A clear acrylic dome covers the bow camera, and this part holds it on its housing. One per robot, twelve a year.

Heights count from the housing's front face, which is 104 mm in diameter. On it stands a spigot 80 mm across and 1.5 high, with an O-ring of 2 mm cord round it. The dome's flange rests on the spigot: 89 mm in diameter, 4 thick. Above it the dome is 82 mm across. The housing has six M3 threads on a 96 mm circle, the first at 30°.

The hull's opening round all this is 107 mm. At 30 m, water presses the dome onto its seat with 0.3 MPa, so your part only has to squeeze the O-ring and keep the dome there on deck. Acrylic cracks if it is clamped hard or unevenly. Sea water.

The danger is over-tightening, so the ring must stop on metal. A recess 5.5 mm deep, exactly the spigot's 1.5 plus the flange's 4, would leave nothing for tolerances: with a flange 0.1 mm too thick the ring would stop 0.1 mm short of the housing, and the screws would clamp the acrylic. So the recess is turned 0.1 mm deeper than spigot and flange measure together, nominally 5.6 mm. Then the ring sits on the housing, and the O-ring, squeezed from 2 to 1.6 mm, holds the flange against the lip until water presses it down onto the spigot.

The recess is 89.4 mm across, which centres the flange with 0.2 mm to spare. Above it a lip 2.4 mm thick closes in to 83 mm: it covers 3 mm of the flange and clears the dome by 0.5 mm all round.

Outside it matches the housing at 104 mm and passes the hull's opening. Total height is 8 mm. Six 3.4 mm holes spread the clamping evenly.

It is turned from 6061-T6 tube and parted off, which wastes little metal for so thin a ring, then drilled and anodised against sea water.

CAD program (build123d, mm):

```python
"""Dome ring."""

from collections import namedtuple
from build123d import *

PITCH = {3: 0.5, 4: 0.7, 5: 0.8, 6: 1, 8: 1.25, 10: 1.5, 12: 1.75, 16: 1.5, 30: 0.75, 32: 1.5, 56: 0.75}
CLEAR = {3: 3.4, 4: 4.5, 5: 5.5, 6: 6.6, 8: 9, 12: 13}
EYE_D = 104
EYE_PCD = 96
DOME_D = 82
DOME_FLANGE = 89
DOME_FLANGE_T = 4
DOME_SEAT = 1.5
DOME_PLAY = 0.1  # the recess is turned this much deeper than spigot and flange measure together, so that the ring stops on metal
DOME_RING_T = 8
DOWN = Vector(0, 0, -1)
Bore = namedtuple("Bore", "at along d depth kind")


def outline(corners):
    """A face through corners (x, y) or (x, y, radius)."""
    with BuildSketch() as face:
        with BuildLine():
            Polyline(*[c[:2] for c in corners], close=True)
        make_face()
        for c in corners:
            if len(c) > 2:
                fillet(face.vertices().sort_by_distance((c[0], c[1], 0))[0], c[2])
    return face.sketch


def chamfered(profile):
    """The (radius, z) corners of a turned profile given as (diameter, z) or (diameter, z, chamfer)."""
    points, corners = [Vector(p[0] / 2, p[1]) for p in profile], []
    for k, p in enumerate(points):
        if len(profile[k]) > 2:
            corners += [p + (q - p).normalized() * profile[k][2] for q in (points[k - 1], points[(k + 1) % len(points)])]
        else:
            corners.append(p)
    return [(p.X, p.Y) for p in corners]


def turned(profile):
    """Revolves a profile about Z into the open part."""
    revolve(Plane.XZ * outline(chamfered(profile)), Axis.Z)


def around(pcd, count, z, start=0):
    return [Vector(pcd / 2, 0, z).rotate(Axis.Z, start + 360 * k / count) for k in range(count)]


def bores(points, along, d, depth, kind="through"):
    """kind: through, blind, flat (a counterbore), ream, tap (through) or thread (blind)."""
    return [Bore(Vector(p), Vector(along).normalized(), d, depth, kind) for p in points]


def seat(at, normal):
    return Plane(Vector(at), z_dir=Vector(normal)).location


def drill(holes):
    """Cuts holes into the open part; threads are plain, and blind ones end in their tap drill."""
    for d, depth, kind in dict.fromkeys(h[2:] for h in holes):
        core, deep = (d - PITCH[d], depth + 2 * PITCH[d]) if kind == "thread" else (d, depth)
        start = -2 if kind == "through" else -0.5 if kind in ("tap", "ream") else 0
        tip = 0.3 * core * (kind in ("thread", "blind"))
        shape = [(0, start), (d / 2, start), (d / 2, depth - start)] + [(core / 2, depth), (core / 2, deep)] * (kind == "thread") + [(0, deep + tip - start)]
        tool = Solid.revolve((Plane.XZ * outline(shape)).face(), 360, Axis.Z)
        add([seat(h.at, h.along) * tool for h in holes if h[2:] == (d, depth, kind)], mode=Mode.SUBTRACT)


DOME_RING = [(DOME_FLANGE + 0.4, 0, 0.4), (EYE_D, 0, 0.4), (EYE_D, DOME_RING_T, 1), (DOME_D + 1, DOME_RING_T, 0.6), (DOME_D + 1, DOME_SEAT + DOME_FLANGE_T + DOME_PLAY), (DOME_FLANGE + 0.4, DOME_SEAT + DOME_FLANGE_T + DOME_PLAY)]
DOME_RING_HOLES = bores(around(EYE_PCD, 6, DOME_RING_T, 30), DOWN, CLEAR[3], DOME_RING_T)

with BuildPart() as ring:
    turned(DOME_RING)
    drill(DOME_RING_HOLES)

result = ring.part
```
